Closing piece for the wrist pivot of a robot arm, one on each side, so 800 a year.

Each side of the wrist housing has a 100 mm bore. Datum is the housing's outer face. A shim of about 0.5 mm lies on it under your piece and sets the bearing's preload. The bearing's outer ring has its back 22 mm inside the face, and your piece must press on it. The shaft ends 18 mm inside the face. Rollers and inner ring must stay free.

Four M6 threads lie on a 126 mm circle. A grease passage enters the bore from one side, midway between two of the threads and 12 mm inside the face, and the grease has to reach the bearing through your piece in whichever position it is screwed on. The side thrust is up to about 2 kN. Dust must stay out.

The cap has to locate the bearing and also let grease through. I turn it from C45 as a closed disc with a tubular spigot.

With the shim, the spigot must reach 22.5 mm to touch the outer ring. It is 99.82 mm outside, an easy fit in the 100 mm bore, and 92 mm inside, so it presses only on the ring's outer part. The shaft's end stays 18.5 mm clear of the disc.

Four 5 mm holes go through the spigot's wall at the height of the grease passage, a quarter turn apart. The screws also repeat every quarter turn, so one hole always faces the passage.

The rim is 148 mm across and 6 mm thick. Four M6 screws share the 2 kN, 500 N each. The disc has no opening, so no seal is needed. The cap is blackened.

CAD program (build123d, mm):

```python
"""Wrist cap. z = 0 is the rim's underside, which lies on the shim, 0.5 mm outside the housing's face; the spigot points to -z.
EAR_OUT (the housing's face), ARM_BEARING_Z (the bearing's inner end) and GREASE_Z are measured from the middle of the housing."""

import math
from collections import namedtuple
from build123d import *

UP = (0, 0, 1)
FORE = (1, 0, 0)
AFT = (-1, 0, 0)
LEFT = (0, 1, 0)
RIGHT = (0, -1, 0)
PITCH = {3: 0.5, 4: 0.7, 5: 0.8, 6: 1, 8: 1.25, 10: 1.5, 12: 1.75, 16: 2, 20: 2.5}
SPIGOT_PLAY = 0.18
Drilling = namedtuple("Drilling", "at out d depth kind through sink", defaults=("plain", True, 0))
Bearing = namedtuple("Bearing", "d outer width cup", defaults=(0,))  # cup: width of a tapered bearing's outer ring


def polar(length, angle, start=(0, 0)):
    return start[0] + length * math.cos(math.radians(angle)), start[1] + length * math.sin(math.radians(angle))


def circle_of(d, count, first=0, centre=(0, 0)):
    return [polar(d / 2, first + 360 * k / count, centre) for k in range(count)]


def at_z(z, points):
    return [(x, y, z) for x, y in points]


def plain(points, out, d, depth, sink=0):
    return [Drilling(p, out, d, depth, sink=sink) for p in points]


ARM_BEARING = Bearing(70, 100, 20, 16)
SHIM = 0.5
EAR_OUT = 150
ARM_BEARING_Z = 108
CAP_RIM = 6
ARM_CAP, ARM_CAP_END, GREASE_Z = 148, ARM_BEARING_Z + ARM_BEARING.width - EAR_OUT - SHIM, 138  # the shims under the caps are picked for 0.03 of preload
ARM_CAP_SPIGOT = [(92, ARM_CAP_END), (100 - SPIGOT_PLAY, ARM_CAP_END, 0.5), (100 - SPIGOT_PLAY, 0), (ARM_CAP, 0), (ARM_CAP, CAP_RIM, 1)]
WRIST_CAP_PROFILE = [(0, 0), (92, 0), *ARM_CAP_SPIGOT, (0, CAP_RIM)]
ARM_CAP_BOLTS = circle_of(126, 4, 45)
ARM_CAP_HOLES = (plain(at_z(CAP_RIM, ARM_CAP_BOLTS), UP, 6.6, CAP_RIM)
                 + [Drilling((50 * x, 50 * y, GREASE_Z - EAR_OUT - SHIM), (x, y, 0), 5, 5) for x, y, _ in (FORE, LEFT, AFT, RIGHT)])
CUT = Mode.SUBTRACT


def outline(corners):
    """The face inside a polygon whose corners are rounded."""
    points, ends = [Vector(*c[:2]) for c in corners], []
    for k, corner in enumerate(corners):
        p, radius = points[k], corner[2] if len(corner) > 2 else 0
        a, b = (points[k - 1] - p).normalized(), (points[(k + 1) % len(points)] - p).normalized()
        half = math.acos(max(-1, a.dot(b))) / 2
        ends.append((p + a * (radius / math.tan(half)), p + (a + b).normalized() * (radius / math.sin(half) - radius), p + b * (radius / math.tan(half))) if radius else (p,))
    edges = []
    for k, end in enumerate(ends):
        edges += [Edge.make_three_point_arc(*end)] if len(end) > 1 else []
        edges.append(Edge.make_line(end[-1], ends[(k + 1) % len(ends)][0]))
    face = Face(Wire(edges))
    return face if face.normal_at().Z > 0 else outline(corners[::-1])


def chamfered(profile):
    """A turned profile as points (radius, z), with its chamfers."""
    points, out = [Vector(c[0] / 2, c[1]) for c in profile], []
    for k, corner in enumerate(profile):
        p = points[k]
        out += [p + (points[(k + way) % len(points)] - p).normalized() * corner[2] for way in (-1, 1)] if len(corner) > 2 else [p]
    return [(p.X, p.Y) for p in out]


def drill_size(hole):
    """The drill for a hole, and the depth of its full diameter."""
    if hole.kind == "tap":
        return round(hole.d - PITCH[hole.d], 2), hole.depth + (0 if hole.through else 3 * PITCH[hole.d])
    if hole.kind == "ream":
        return hole.d - 0.25, hole.depth + (0 if hole.through else 0.5)
    return hole.d, hole.depth


def drill(holes):
    tools = []
    for h in holes:
        d, depth = drill_size(h)
        mouth = [(h.sink, 0.5), (h.sink, 0), (h.d, (h.d - h.sink) / 2)] if h.sink else [(h.d, 0.5)]
        shoulder = [(h.d, -h.depth), (d, -h.depth)] if d < h.d else []
        end = [(h.d, -h.depth - 0.5), (0, -h.depth - 0.5)] if h.through else [*shoulder, (d, -depth), (0, -depth - 0.3 * d)]
        tools.append(Plane(h.at, z_dir=h.out) * Solid.revolve(Plane.XZ * outline(chamfered([(0, 0.5), *mouth, *end])), 360, Axis.Z))
    if tools:
        add(tools, mode=CUT)


profile = WRIST_CAP_PROFILE
holes = ARM_CAP_HOLES

with BuildPart() as piece:
    with BuildSketch(Plane.XZ):
        add(outline(chamfered(profile)))
    revolve(axis=Axis.Z)
    drill(holes)

result = piece.part
```
